A toy drone's removable battery has a two-part case. This is the half that slides on the aircraft's deck; 200,000 a year.

Datum: the middle of the lower rear edge; x toward the contacts, z into the case.

- Case: 74 × 29.4 × 11 mm, fixed by the bay. The lid meets this half at z 3.
- Lid: has ledges at z 8.8 on its side walls, inner faces at y ±13.7, at x 13.6 and 67, each 8.6 mm long. It goes on once, without tools.
- Cell: 50 × 20 × 7.5 mm, centred at x 28.5, resting at z 1.
- Circuit board: 13.4 × 23.4 mm, centred at x 66, underside at z 3.2, with a 1.55 mm hole at (66.8, 9.4).
- Deck latch: a nose 6 mm wide and 1.3 mm high at x 57, pressing with up to 7 N.
- Deck rail: 1.1 mm high, along the edge beyond y 13.55. It must block a reversed battery.
- A fingernail must be able to pull the battery out.
- Nothing may open toward the cell.

The outside is given, so the work lies in fitting recesses around the cell. ABS, moulded with 1 mm walls, gives tabs that can spring.

The latch's dent is 1.3 mm deep and lies from x 54.5 to 58.4, in the gap between cell and board. Its floor is raised inside and stays closed at 0.9 mm, so the latch can't reach the cell. The edge rebate, 1.4 × 1.3 mm, takes the rail on one side only. A groove 0.7 mm deep near the rear end catches a nail. Both have closed floors too.

Four tabs, 7.5 mm wide and 1.05 mm thick, hook over the lid's ledges with 0.4 mm barbs. Each bends about 0.45 mm over 5.9 mm, a strain near 2%: acceptable for a case that is closed once, not for frequent opening.

Two ribs carry the board at z 3.2, and a 1.4 mm peg in its hole locates it.

The model, in CadQuery:

```python
"""Battery tray."""

import math
import cadquery as cq

WALL, DRAFT = 1.0, 1.0
BOARD_T = 0.8
LATCH_Y = 7.5
LATCH_H = 1.3
BATTERY_L, BATTERY_W, BATTERY_H, BATTERY_SEAM, BATTERY_IN_BAY = 74, 29.4, 11, 3, -49.5
SNAPS = (13.6, 67)
SNAP_W = 8.6
SNAP_Z = 8.8
SNAP_BARB = 0.4
KEY_W = 1.4
KEY_H = 1.3
NAIL_GROOVE = (1.2, 2.5, 20, 0.7)
CHARGE_X = 66
CHARGE_Z = 3.2
CHARGE_PEG = (66.8, 9.4)
CHARGE_HOLE = 1.55


def tan(degrees):
    return math.tan(math.radians(degrees))


def battery_plan(z, inset):
    """The case's outline at height z, drawn in by inset."""
    return (
        cq.Sketch()
        .push([(BATTERY_L / 2, 0)])
        .rect(BATTERY_L - 2 * inset, BATTERY_W - 2 * inset)
        .reset()
        .vertices("<X")
        .fillet(max(0.6 - inset, 0.15))
        .reset()
        .vertices(">X")
        .fillet(2 - inset)
        .reset()
        .moved(cq.Location((0, 0, z)))
    )


def battery_block(z0, z1, inset=0):
    """The case's outline at z0, sunk to z1 with draft."""
    end = inset + abs(z1 - z0) * tan(DRAFT)
    return cq.Workplane().placeSketch(battery_plan(z0, inset), battery_plan(z1, end)).loft(ruled=True)


def drafted(x, y, length, width, z0, z1):
    """A centred rectangle at z0, raised to z1 with draft."""
    less = 2 * (z1 - z0) * tan(DRAFT)
    return (
        cq.Workplane(origin=(x, y, z0))
        .rect(length, width)
        .workplane(offset=z1 - z0)
        .rect(length - less, width - less)
        .loft(ruled=True)
    )


def pad(plan, z0, z1, r=0, grow=0):
    """A straight block over plan (x0, x1, y0, y1), with corner radius r, grown all round."""
    x0, x1, y0, y1 = plan
    block = cq.Workplane(origin=(x0 - grow, y0 - grow, z0)).box(
        x1 - x0 + 2 * grow, y1 - y0 + 2 * grow, z1 - z0, centered=False
    )
    return block.edges("|Z").fillet(r + grow) if r else block


SNAP_SPOTS = [(x, way) for x in SNAPS for way in (1, -1)]
SNAP_Y = BATTERY_W / 2 - WALL - 0.15
SNAP_SIDE = [
    (SNAP_Y - 1.05, BATTERY_SEAM),
    (SNAP_Y, BATTERY_SEAM),
    (SNAP_Y + 0.07, SNAP_Z + 0.05),
    (SNAP_Y + 0.15 + SNAP_BARB, SNAP_Z + 0.05),
    (SNAP_Y + 0.15 + SNAP_BARB, SNAP_Z + 0.3),
    (SNAP_Y - 0.05, SNAP_Z + 2),
    (SNAP_Y - 0.9, SNAP_Z + 2),
]
DENT = (LATCH_Y - BATTERY_IN_BAY - 2.5, LATCH_Y - BATTERY_IN_BAY + 1.4, -3.6, 3.6)
KEY_REBATE = (-1, BATTERY_L + 1, BATTERY_W / 2 - KEY_W, BATTERY_W)
NAIL_PLAN = (*NAIL_GROOVE[:2], -NAIL_GROOVE[2] / 2, NAIL_GROOVE[2] / 2)


def make_battery_tray():
    """The lower half of the case: four barbed tabs, the charge board's stands, the latch's dent, a rebate that keys it and a groove for the nail."""
    room = (
        battery_block(BATTERY_SEAM, WALL, WALL)
        .cut(pad(KEY_REBATE, 0, KEY_H + 0.9, grow=0.9))
        .cut(pad(NAIL_PLAN, 0, NAIL_GROOVE[3] + 0.9, 0.3, grow=0.9))
    )
    tray = battery_block(BATTERY_SEAM, 0).cut(room)

    for x, way in SNAP_SPOTS:
        tray = tray.union(drafted(x, way * (SNAP_Y - 0.4), SNAP_W + 2, 1.4, 0.5, BATTERY_SEAM))
        tray = tray.cut(drafted(x, way * (SNAP_Y + 1.96), SNAP_W, 4, 0, BATTERY_SEAM))
    for x in SNAPS:
        tabs = (
            cq.Workplane("YZ", origin=(x, 0, 0))
            .polyline(SNAP_SIDE)
            .close()
            .extrude(SNAP_W, both=True)
            .mirror("XZ", union=True)
            .intersect(drafted(x, 0, SNAP_W - 1.1, 40, BATTERY_SEAM - 1, BATTERY_H))
        )
        tray = tray.union(tabs)

    stands = (
        cq.Workplane(origin=(0, 0, 0.5))
        .pushPoints([(CHARGE_X - 2.8, 0), (CHARGE_X + 2.2, 0)])
        .rect(1, 16)
        .extrude(CHARGE_Z - 0.5)
    )
    peg = (
        cq.Workplane(origin=(*CHARGE_PEG, 0.5))
        .circle((CHARGE_HOLE - 0.15) / 2)
        .extrude(CHARGE_Z + BOARD_T - 0.5)
    )
    return (
        tray.union(stands)
        .union(peg)
        .union(pad(DENT, 0.5, LATCH_H + 0.9, 0.3, grow=0.9))  # a closed dent for the deck's latch
        .cut(pad(DENT, -0.1, LATCH_H, 0.3))
        .cut(pad(KEY_REBATE, -0.1, KEY_H))
        .cut(pad(NAIL_PLAN, -0.1, NAIL_GROOVE[3], 0.3))
    )


result = make_battery_tray()
```
